A partial hand prosthesis hangs on a stiff plate on the back of the left hand. This part holds that plate down. Datum: the middle finger's knuckle, x toward the fingertips.

- The plate's back is its seat. It is flat under index and middle finger; from 8 mm beside the datum, it bends 4° toward the palm on the little finger's side. The plate's rear edge runs from x = -54 on the thumb side to -73 on the little finger's side.
- Finger frames end at x = -32 (middle) and -47 (little); they and their fasteners stay uncovered.
- The thumb leaves the hand between x = -70 and -30 and must move freely. Its hinge on the plate's edge, from x = -52 to -30 and 44 mm from the datum toward the thumb, stays uncovered.
- Wrist: 67 by 45 mm. Nothing beyond x = -135, so that the wrist bends.
- The folded hand, about 230 mm in girth, must pass through, helped only by the other hand.
- The plate's rear edge lifts with about 70 N for one finger, and 210 N in a full grasp.
- Sweat, washing, skin contact all day.
- 50 a year.

The sleeve has to pass a 230 mm girth and then sit on a 67 by 45 mm wrist, so it must stretch by roughly a quarter. A buckle would need a second hand. I make it one seamless piece of neoprene rubber, 70 Shore A and 1.5 mm thick, so no seam rubs the skin. The rubber must be a grade cured without thioureas: they are a known cause of skin allergy, and the sleeve is worn all day.

It is pressed in a mould round a core. The inside is narrowest at a waist just ahead of the wrist rim, so the core is parted there and drawn out to both ends. At the front rim the inside is about 12 mm lower than at the waist, so the rubber is lifted over the core there as it comes out.

The back is moulded flat, and the palm side is a full oval. At the little finger's edge the creased plate lies up to 3 mm away from the flat back, so the rubber is pressed down on it until the glue has set. The front rim slants with the knuckles and stays about 5 mm behind the frames. A large opening frees the ball of the thumb and reaches further across on the palm side. Between it and the front rim, the strip of rubber beside the hinge is only about 4 mm wide: 4 × 1.5 = 6 mm², which at 10 MPa tears at some 60 N, and a hand that pulls the sleeve on can reach that. So a woven nylon tape, 3 mm wide and 0.5 mm thick, is moulded into the strip, and runs on 20 mm into the rubber at both ends. The tape holds some 200 N. Past its end on the palm the strip is about 10 mm wide, and tears at 10 × 1.5 × 10 = 150 N.

Taking 35 mm of length on both sides, 210 N gives 210 / (2 × 1.5 × 35) = 2 MPa. The rubber should not tear at that, but it stretches too much. Its modulus is about 5.5 MPa, so it gets 2 / 5.5 = 36% longer; with sides about 40 mm high, the plate's rear edge lifts by some 14 mm in a full grasp, and by 5 mm for one finger.

So the sleeve only keeps the plate in its place, and a strap of woven polyester, 25 mm wide and 280 mm long, holds it down. It lies over the sleeve, runs round the palm behind the thumb, and closes with hook and loop, which the other hand can do alone.

Behind the thumb, the strap would miss the plate, whose rear edge lies some 15 mm further forward. I therefore ask the plate's designer for a flat tongue behind that edge, 35 mm wide, 40 mm long and 3.5 mm thick like the plate, with the foam liner carried on under it. In the axes of the program below it lies between y = -9 and 26 and ends at x = -106, which is 26 mm short of the limit at the wrist. The strap's pull bends it with 210 × 27 / (35 × 3.5² / 6) = 79 MPa, and aluminium 6061-T6 yields at about 275. The rubber glued to the tongue can't stretch, so the rest of the sleeve there has to stretch by a little more than a quarter as the hand passes.

Two M3 × 6 screws keep the strap from sliding toward the wrist. They go through eyelets in the strap and two 4 mm holes in the sleeve into threads in the tongue, for which I ask too; the strap can be taken off and replaced.

Each side of the strap carries 105 N at most. Polyester webbing gets less than 2% longer at that, or 4 mm in a girth of 215 mm, so the strap itself lets the plate lift by 2 mm at most. The flesh under it gives as well: how sleeve and strap hold has to be tried on a hand.

The part in build123d (millimetres):

```python
"""Cuff. With a strap over it, holds the plate on the back of the hand, against the pull of the stumps.

The origin lies 3.5 mm behind the middle finger's knuckle, 10.8 mm from it toward the little finger and 12.7 mm toward the back of the hand; y runs toward the thumb, and z out of the palm.
The points of the rims are given along the hand. The rows and the finished part are turned from it by 11 degrees about z: turn the part by -11 degrees to lay it on the plate.
"""

import cmath
import functools
import math
from build123d import *

PLATE_Z = 1.8
CUFF_WALL = 1.5
CUFF_SLANT = 11  # of the wrist's rim; the rows lie parallel to it
CUFF_BACK = PLATE_Z - CUFF_WALL
CUFF_MID = 20.0
CUFF_WRIST = -121
CUFF_WAIST = -109
CUFF_ROWS = [
    (-131, -40, 33, 50, 0.2, 26, 2.3),
    (-120, -35, 35, 48.5, 0.16, 24, 2.3),
    (CUFF_WAIST, -32, 38, 46.5, 0.1, 21, 2.3),
    (-98, -33.5, 43, 45, 0.1, 17, 2.3),
    (-87, -38.5, 49, 45, 0.16, 12, 2.3),
    (-76, -43.5, 53.5, 44.5, 0.26, 8, 2.3),
    (-65, -47, 55, 42.5, 0.2, 7, 2.3),
    (-54, -49.5, 54, 39.5, 0.08, 7, 2.3),
    (-43, -52, 53, 35.5, 0, 7, 2.5),
    (-32, -53, 52.5, 31.5, -0.04, 7, 2.9),
    (-21, -53, 51, 27, -0.04, 7, 2.9),
]
FRONT_BACK = [(-54, -55), (-52, -41), (-46, -22), (-39, 2), (-32, 26), (-24.5, 43), (-21, 53), (-17, 70)]
FRONT_PALM = [(-51, -55), (-49.5, -40), (-46, -20), (-40.5, 3), (-33, 22), (-24.5, 37), (-17, 52), (-15, 70)]
OPENING_BACK = [(-69, 82), (-68, 66), (-65, 58), (-60, 51), (-54, 48), (-48, 47.5), (-42, 47.5), (-36, 47.5), (-31, 47.5), (-27.5, 48.5), (-25.5, 52), (-25, 62), (-25, 82)]
OPENING_PALM = [(-62, 82), (-65, 65), (-70, 53), (-73, 38), (-71, 23), (-64, 15), (-55, 15.5), (-45.5, 22.5), (-38.5, 35), (-31.5, 44), (-25.8, 49.5), (-24.5, 62), (-24, 82)]
FRONT_RIM = [(3, FRONT_BACK), (12, FRONT_PALM)]
OPENING_RIM = [(14, OPENING_BACK), (27, OPENING_PALM)]  # a nylon tape is moulded into the narrow strip between the two rims
STRAP_HOLES = [(-93, -1.5), (-93, 18.5)]  # for the screws that keep the strap on the plate's tongue
STRAP_HOLE = 4.0


def turned(point, angle):
    p = complex(*point) * cmath.rect(1, math.radians(angle))
    return p.real, p.imag


CUFF_ROUND = [2 * math.pi * k / 48 - math.pi / 2 for k in range(48)]


def cuff_point(row, angle):
    """A row is a full oval on the palm; on the back it is flat, with rounded corners."""
    x, y0, y1, height, rise, corner, full = row
    c, s, half = math.cos(angle), math.sin(angle), (y1 - y0) / 2
    if s > 0:
        r = (abs(c) ** full + s**full) ** (-1 / full)
        return Vector(x, y0 + half + half * r * c, CUFF_MID + (height - CUFF_MID) * (1 + rise * r * c) * r * s)
    part = math.degrees(math.acos(abs(c))) / 45
    out, down = turned((1, 0), 90 * min(part, 1))
    return Vector(x, y0 + half + math.copysign((half - corner) * min(2 - part, 1) + corner * out, c), CUFF_MID - (CUFF_MID - CUFF_BACK) * down)


def cuff_outward(row, angle):
    return (cuff_point(row, angle + 0.01) - cuff_point(row, angle - 0.01)).cross(Vector(1, 0, 0)).normalized()


def hoop(points):
    return Edge.make_spline(points, periodic=True, parameters=list(range(len(points) + 1)))


@functools.cache
def cuff_body(inset=0.0):
    """The hand's shape as the cuff follows it; with inset, a layer further in."""
    sections = []
    for k, row in enumerate(CUFF_ROWS):
        before, after, points = CUFF_ROWS[max(k - 1, 0)], CUFF_ROWS[min(k + 1, len(CUFF_ROWS) - 1)], []
        for angle in CUFF_ROUND:
            out, along = cuff_outward(row, angle), cuff_point(after, angle) - cuff_point(before, angle)
            points.append(cuff_point(row, angle) - out * inset * math.hypot(1, along.dot(out) / along.X))
        sections.append(Wire([hoop(points)]))
    return Solid.make_loft(sections)


def rim_cut(rims, closing=()):
    """Cuts along rims (height, points) from the back of the hand up to the palm."""
    with BuildPart() as cut:
        for z, rim in ((-5, rims[0][1]), *rims, (65, rims[-1][1])):
            points = [(*turned(p, CUFF_SLANT), z) for p in rim]
            corners = [points[-1], *((*turned(p, CUFF_SLANT), z) for p in closing), points[0]]
            add(Face(Wire([Edge.make_spline(points, parameters=list(range(len(points)))), *(Edge.make_line(a, b) for a, b in zip(corners, corners[1:]))])))
        loft(ruled=True)
    return cut.part


def cuff_outside():
    """Trimmed at the wrist, behind the knuckles, and round the ball of the thumb."""
    with BuildPart() as outside:
        add(cuff_body())
        split(bisect_by=Plane.YZ.offset(CUFF_WRIST))
        add([rim_cut(FRONT_RIM, [(0, 70), (0, -55)]), rim_cut(OPENING_RIM)], mode=Mode.SUBTRACT)
    return outside.part


with BuildPart() as cuff:
    add(cuff_outside())
    add(cuff_body(CUFF_WALL), mode=Mode.SUBTRACT)
    with BuildSketch():
        with Locations(*STRAP_HOLES):
            Circle(STRAP_HOLE / 2)
    extrude(amount=CUFF_MID / 2, mode=Mode.SUBTRACT)  # through the back only

result = cuff.part
```
